In the oil cylinder that balances a robot's shoulder, this rod joins the piston to the eye on the swinging link. The piston has a blind M20 × 1.5 thread 27 mm deep, the eye one 31 mm deep, and their faces stand 305 mm apart. The rod slides 207 mm through a 30 mm bush, a polyurethane seal and a wiper, in a dusty hall. It is pulled with up to 49 kN, and both joints are tightened to 60 kN so that they never open. With the rod fully in, 23 mm of it still shows between wiper and eye. Yearly need: 200.

The narrowest section decides the steel. A relief groove of 17.6 mm at each thread leaves 243 mm², and 60 kN on that is 247 MPa, which tempered 42CrMo4 carries with room for the changing load.

The rod is 357 mm long. Its threaded ends are 24 and 28 mm long, 3 mm short of the holes' depth, so that the shoulders seat before the ends touch. The 4 mm grooves let the thread run out and the shoulders lie flat.

Two flats, 27 mm across and 12 mm long, take a spanner for tightening. They begin 4 mm from the eye's shoulder and so stay 7 mm outside the wiper when the rod is in; a flat drawn through it would cut the seal. Even deburred, their ends are steps 1.5 mm high that would catch the seal's lips, so at assembly too they must not pass it: the rod goes through wiper and seal with its piston end first, where the shoulder's 1 mm chamfer opens the lips. The piston is screwed on afterwards, and only then does the rod go into the cylinder's tube, with the head that holds seal and wiper already on it.

The rod is turned, ground, hard-chromed against wear, and then ground to 29.95 mm to slide in its bush. Chrome laid on after that, at 0.025 mm a side, would take up all the play.

CAD program (build123d, mm):

```python
"""Piston rod."""

import math
from collections import namedtuple
from build123d import *

X, Y, Z = Vector(1, 0, 0), Vector(0, 1, 0), Vector(0, 0, 1)


def facing(x, y, z, normal, across=None):
    """A plane at that point. Where it looks along x its first coordinate is y, else x."""
    return Plane((x, y, z), x_dir=across if across is not None else Y if normal.X else X, z_dir=normal)


def circle_of(d, count, start=0):
    return [(d / 2 * math.cos(a), d / 2 * math.sin(a)) for a in (math.radians(start + 360 * k / count) for k in range(count))]


def oblong(u0, u1, v0, v1, *radius):
    return [(u0, v0, *radius), (u1, v0, *radius), (u1, v1, *radius), (u0, v1, *radius)]


STOCK = 3
REAM_STOCK = 0.3
LEAD = 1
PITCH = {3: 0.5, 4: 0.7, 5: 0.8, 6: 1, 8: 1.25, 10: 1.5, 12: 1.75, 16: 2, 18: 1.5, 20: 1.5}  # M18 and M20 are fine
CENTRE = [(0, 0)]
Flat = namedtuple("Flat", "name on wide high corner rise hole", defaults=(STOCK, 0))  # a faced area, perhaps round a cored hole
Seat = namedtuple("Seat", "name on d deep cored fit", defaults=(0, True))  # a round recess; a fit is H7 and has a lead-in
Spigot = namedtuple("Spigot", "name on d high outer")
BackFace = namedtuple("BackFace", "name on d outer deep")  # the far side of a flange
Slot = namedtuple("Slot", "name on long wide deep")  # round-ended, along its plane's x
Track = namedtuple("Track", "name on sizes deep")  # a cast, curved pocket about its plane's origin; sizes: of its sector
Undercut = namedtuple("Undercut", "name on d deep bore")  # a closed groove in a bore
LeadIn = namedtuple("LeadIn", "name on d")  # at the far mouth of a bore


def round_axis_1(radius, *angles):
    """Points on a circle of that radius, at those angles from the y axis."""
    return [circle_of(2 * radius, 1, 90 + angle)[0] for angle in angles]


PIVOT_BACK = 660
CRANK = 195
ROD, ROD_THREAD, ROD_ENDS, ROD_FLATS, PISTON_AT, PISTON_LONG = 30, 20, (24, 28), 27, 44, 40
EYE_AT = PIVOT_BACK - CRANK
EYE_SHANK = 76
ROD_AT = PISTON_AT + PISTON_LONG - ROD_ENDS[0]
ROD_LONG = EYE_AT - EYE_SHANK + ROD_ENDS[1] - ROD_AT
# The seal must never pass these flats, so the rod goes through it piston end first
PISTON_ROD_CUTS = [Flat("spanner flat", facing(side * ROD_FLATS / 2, 0, ROD_LONG - ROD_ENDS[1] - 10, X * side), 40, 12, 6, 2) for side in (1, -1)]


def outline(corners, plane=Plane.XY):
    """A sketch from corners (u, v) or (u, v, radius)."""
    points = [c[:2] for c in corners]
    if sum(a[0] * b[1] - b[0] * a[1] for a, b in zip(points, points[1:] + points[:1])) < 0:
        points.reverse()
    with BuildSketch(plane) as drawn:
        Polygon(*points, align=None)
        for u, v, radius in (c for c in corners if len(c) == 3):
            fillet(drawn.vertices().sort_by_distance((u, v, 0))[0], radius)
    return drawn.sketch


def sector(radius, half, wide, corner, skew=0):
    """A stretch of a ring, half degrees on each side of y. Its ends are radial, or turned outward by skew."""
    ends = [Vector(round_axis_1(radius, side * half)[0]) + Vector(round_axis_1(out, side * (half + skew))[0]) for side, out in ((1, -wide), (1, 2 * radius), (-1, 2 * radius), (-1, -wide))]
    with BuildSketch() as stretch:
        Circle(radius + wide / 2)
        Circle(radius - wide / 2, mode=Mode.SUBTRACT)
        add(outline([(p.X, p.Y) for p in ends]), mode=Mode.INTERSECT)
        fillet(stretch.vertices(), corner)
    return stretch.sketch


def turned(profile, plane=Plane.XY, mode=Mode.ADD):
    """Revolves corners (radius, height) about the plane's normal."""
    through = Plane(plane.origin, x_dir=plane.x_dir, z_dir=-plane.y_dir)
    revolve(outline(profile, through), Axis(plane.origin, plane.z_dir), mode=mode)


def ring(bore, d, z0, z1, plane=Plane.XY, mode=Mode.ADD):
    turned(oblong(bore / 2, d / 2, z0, z1), plane, mode)


def cutter(cut):
    """The room that one machined feature leaves, about its own plane."""
    with BuildPart() as room:
        if isinstance(cut, Flat):
            if cut.corner * 2 == cut.wide:
                ring(0, cut.wide, 0, cut.rise + 0.5)
            else:
                extrude(outline(oblong(-cut.wide / 2, cut.wide / 2, -cut.high / 2, cut.high / 2, cut.corner)), cut.rise + 0.5)
        elif isinstance(cut, Seat):
            r = cut.d / 2
            turned([(0, -cut.deep), (r, -cut.deep), *([(r, -LEAD), (r + LEAD, 0)] if cut.fit else [(r, 0)]), (0, 0)])
        elif isinstance(cut, Spigot):
            r = cut.d / 2
            turned([(r, 0), (cut.outer / 2, 0), (cut.outer / 2, cut.high), (r - LEAD, cut.high), (r, cut.high - LEAD)])
        elif isinstance(cut, BackFace):
            ring(cut.d, cut.outer + 10, -cut.deep, 0)
        elif isinstance(cut, Undercut):
            ring(0, cut.d, -cut.deep, 0)
        elif isinstance(cut, LeadIn):
            turned([(0, -2 * LEAD), (cut.d / 2 - LEAD, -2 * LEAD), (cut.d / 2 + LEAD, 0), (0, 0)])
        elif isinstance(cut, Track):
            extrude(sector(*cut.sizes), cut.deep, dir=-Z)
        elif isinstance(cut, Slot):
            with BuildSketch():
                SlotOverall(cut.long, cut.wide)
            extrude(amount=-cut.deep)
        elif cut.kind == "spot":
            ring(0, cut.d, 0, cut.deep)
        elif cut.kind in ("tap", "ream"):  # the drill goes deeper
            less, past = (PITCH[cut.d], 2 * PITCH[cut.d]) if cut.kind == "tap" else (REAM_STOCK, 1)
            core, floor = (cut.d - less) / 2, -cut.deep - past
            turned([(0, floor), (core, floor), (core, -cut.deep), (cut.d / 2, -cut.deep), (cut.d / 2, 0), (0, 0)])
        else:
            ring(0, cut.d, -cut.deep, 0)
    return room.part


def machine(cuts):
    """Takes the machined features out of the part that is being built."""
    for cut in cuts:
        room = cutter(cut)
        add([cut.on.location * Pos(*p) * room for p in getattr(cut, "at", CENTRE)], mode=Mode.SUBTRACT)


def stepped(*steps, bore=0, lead=LEAD):
    """The half section of a shaft: its first height, then (diameter, up to) for each step. Ends and shoulders are chamfered; a press seat is led in by a taper."""
    z, *steps = steps
    low, high, radii = z, steps[-1][1], [0, *(d / 2 for d, _ in steps), 0]
    corners = []
    for k, (d, to) in enumerate(steps):
        r = d / 2
        corners += [(r - lead, z), (r, z + lead)] if r - radii[k] > 2 * lead else [(r, z + 2 * (0 < r - radii[k] < 0.4))]
        corners += [(r, to - lead), (r - lead, to)] if r - radii[k + 2] > 2 * lead else [(r, to - 2 * (0 < r - radii[k + 2] < 0.4))]
        z = to
    r = bore / 2
    return corners + ([(r + lead, high), (r, high - lead), (r, low + lead), (r + lead, low)] if bore else [(0, high), (0, low)])


Groove = namedtuple("Groove", "d at wide")
PISTON_ROD = stepped(0, (ROD_THREAD, ROD_ENDS[0]), (ROD - 0.05, ROD_LONG - ROD_ENDS[1]), (ROD_THREAD, ROD_LONG))
PISTON_ROD_GROOVES = [Groove(17.6, z, 4) for z in (ROD_ENDS[0] - 4, ROD_LONG - ROD_ENDS[1])]
profile = PISTON_ROD
grooves = PISTON_ROD_GROOVES
cuts = PISTON_ROD_CUTS

with BuildPart() as piece:
    turned(profile)
    for groove in grooves:
        ring(groove.d, groove.d + 11, groove.at, groove.at + groove.wide, mode=Mode.SUBTRACT)
    machine(cuts)

result = piece.part
```
